The joint between a servo motor's rear housing and its encoder cover must keep out dust, oil mist and water jets (IP55), at up to about 100 °C. Metal stops hold the two flat faces 0.8 mm apart.

All positions are from the motor's axis, with 90° on top. The housing's face is about 59 mm square. Each corner is cut away by a flute whose walls lie 19 mm from the centre lines. A round rim of 52.97 mm stands up through the joint. Four M3 screws cross it at 29.4 mm radius, at 59.5° and every 90° on. The housing's face also has four open counterbores of 5.8 mm at 28.6 mm radius, at 30° and every 90° on. They nick the rim by 0.8 mm, so they are open to the inside and must be shut off from the outside.

One per motor, 20,000 a year. It is laid in place by hand.

The faces are flat and the gap is fixed, so a flat sheet gasket will do, with no groove to machine. It is cut on a steel-rule die from soft nitrile, 45 Shore A, which stands oil. The sheet is 1 mm thick; closed to 0.8 mm, it is squeezed by 20 %. Common 1 mm sheet can be 0.2 mm thinner, which would leave no squeeze at all, so the sheet is ordered to ±0.1 mm; the squeeze then stays between 11 and 27 %.

The outline follows the housing's face at 59 mm, flutes included, so no rubber hangs over the edge. The 53 mm bore slips over the rim, which centres the gasket while the cover goes on. Four 3.3 mm holes pass the screws.

There are no holes for the counterbores: the rubber lies over them from its bore outward. The narrowest land to the outside is there, 29.5 - 24.8 - 2.9 = 1.8 mm between a counterbore and the outer edge. Along the plain sides it is 3 mm. The pattern repeats every quarter turn, so the gasket fits in four positions. Turned over, it still drops over the rim, but its holes then lie over the counterbores and rubber covers the screw threads. All four threads must show through the holes before the cover goes on.

The model, in FreeCAD:

```python
"""Cover gasket."""

import math

import FreeCAD as App
import Part
from FreeCAD import Vector

CLEAR = {2: 2.4, 3: 3.3}
SIDE = 60
FLUTE_WALL, FLUTE_R, LOBE_R = 19.5, 5.5, 2.5
LOBE_A = 59.5
COVER_SCREW_R = 29.4
REAR_BORE = 53
GASKET_T = 1
COVER_GASKET_INSET = 0.5


def fluted_outline(z, inset=0):
    """The square section of the body, with a flute for a mounting screw in each corner."""
    half, wall = SIDE / 2 - inset, FLUTE_WALL - inset
    flute_r, lobe_r = FLUTE_R + inset, LOBE_R - inset
    flute_mid = wall + flute_r * (1 - math.sqrt(0.5))
    lobe_mid = lobe_r * (1 - math.sqrt(0.5))

    # One side and the flute after it, counter-clockwise
    p = [
        Vector(half, lobe_r - wall, z),
        Vector(half, wall - lobe_r, z),
        Vector(half - lobe_r, wall, z),
        Vector(wall + flute_r, wall, z),
        Vector(wall, wall + flute_r, z),
        Vector(wall, half - lobe_r, z),
        Vector(wall - lobe_r, half, z),
    ]
    quarter = [
        Part.LineSegment(p[0], p[1]).toShape(),
        Part.Arc(p[1], Vector(half - lobe_mid, wall - lobe_mid, z), p[2]).toShape(),
        Part.LineSegment(p[2], p[3]).toShape(),
        Part.Arc(p[3], Vector(flute_mid, flute_mid, z), p[4]).toShape(),
        Part.LineSegment(p[4], p[5]).toShape(),
        Part.Arc(p[5], Vector(wall - lobe_mid, half - lobe_mid, z), p[6]).toShape(),
    ]
    edges = [e.rotated(Vector(0, 0, 0), Vector(0, 0, 1), 90 * i) for i in range(4) for e in quarter]
    return Part.Face(Part.Wire(edges))


gasket = fluted_outline(0, COVER_GASKET_INSET).extrude(Vector(0, 0, GASKET_T))
holes = [Part.makeCylinder(REAR_BORE / 2, GASKET_T + 2, Vector(0, 0, -1))]
for i in range(4):
    a = math.radians(LOBE_A + 90 * i)
    pos = Vector(COVER_SCREW_R * math.cos(a), COVER_SCREW_R * math.sin(a), -1)
    holes.append(Part.makeCylinder(CLEAR[3] / 2, GASKET_T + 2, pos))
for hole in holes:
    gasket = gasket.cut(hole)

result = gasket
Part.show(result)
```
